Two hangers carry the ends of a rotor shaft under the electronics box of a pool skimmer. Design the hanger. Origin: the shaft's axis, at the hanger's mid-width.

The box's floor lies 6 mm above the axis. It is flat from 24.3 mm fore and aft of it outward; between, it arches over the rotor with a 25 mm radius. Cored holes for 2.9 mm thread-forming screws open downward in the floor, 31 mm fore and aft.

The shaft runs in a flanged plastic bush: 8 mm outside, 10 mm long in all, with a flange 12 mm across and 1 mm thick toward the rotor. It is pressed in and must stay.

Along the shaft there are 12.5 mm between rotor and gear case, for the flange too. The gear mesh and the vanes together pull with up to 23 N, in any direction. Splashed with pool water, in daylight; 40,000 a year.

A bush seat has to hang from a flat floor across an arch, so the hanger is a ring under a strap. It is moulded in ASA, which stands water and daylight.

The ring is 16 mm across with a 7.98 mm bore, which presses the bush by 0.02 mm and leaves a 4 mm wall. It is 11 mm wide; with the 1 mm flange that makes 12 mm of the 12.5 available. The bore has a 0.4 mm chamfer as a lead-in. A moulded bore can stray by 0.05 mm, more than the press, so a bush may sit loose; the rotor's end, less than 1 mm from the flange, then keeps it in.

The strap is 72 mm long and 2.5 mm thick and lies flat against the floor, with 3.3 mm holes 62 mm apart. Pulled straight down, each arm carries half of 23 N about 23 mm out from the ring: 265 N·mm on a modulus of 11 × 2.5² / 6 = 11.5 mm³, or 23 MPa. ASA takes that.

The flanks between ring and strap widen by 3° upward. The piece is symmetrical, so it fits either end of the shaft.

The model, in FreeCAD:

```python
"""Collar. A bearing hanger round the x axis, with a strap that lies under the box."""

import math
import FreeCAD as App
import Part
from FreeCAD import Vector

CLEAR = 3.3
SIDES = (1, -1)
BOX_FLOOR = 94
ROTOR_AT = (150, 88)
COLLAR_W = 11
COLLAR_R = 8
COLLAR_SCREW = 31
COLLAR_T = 2.5
ROTOR_BUSH = (6, 8, 10, 12, 1)
BUSH_PRESS = 0.02


def slope(angle):
    return math.tan(math.radians(angle))


top = BOX_FLOOR - ROTOR_AT[1]
under = top - COLLAR_T
end = COLLAR_SCREW + 5
x = -COLLAR_W / 2

flank = Vector(x, COLLAR_R * math.cos(math.radians(3)), -COLLAR_R * math.sin(math.radians(3)))
spread = flank.y + (under - flank.z) * slope(3)
right = [
    flank,
    Vector(x, spread, under),
    Vector(x, end, under),
    Vector(x, end, top),
    Vector(x, math.sqrt(COLLAR_R**2 - top**2), top),
]
left = [Vector(p.x, -p.y, p.z) for p in reversed(right)]
crown = Part.Arc(right[-1], Vector(x, 0, COLLAR_R), left[0]).toShape()
belly = Part.Arc(left[-1], Vector(x, 0, -COLLAR_R), right[0]).toShape()
profile = Part.Wire(Part.makePolygon(right).Edges + [crown] + Part.makePolygon(left).Edges + [belly])
collar = Part.Face(profile).extrude(Vector(COLLAR_W, 0, 0))

bore = Part.makeCylinder((ROTOR_BUSH[1] - BUSH_PRESS) / 2, COLLAR_W + 2, Vector(x - 1, 0, 0), Vector(1, 0, 0))
collar = collar.cut(bore)
rims = [e for e in collar.Edges if isinstance(e.Curve, Part.Circle) and e.Curve.Radius < COLLAR_R - 1]
collar = collar.makeChamfer(0.4, rims)

holes = [Part.makeCylinder(CLEAR / 2, top + 1, Vector(0, s * COLLAR_SCREW, 0)) for s in SIDES]
collar = collar.cut(holes)

result = collar
Part.show(result)
```
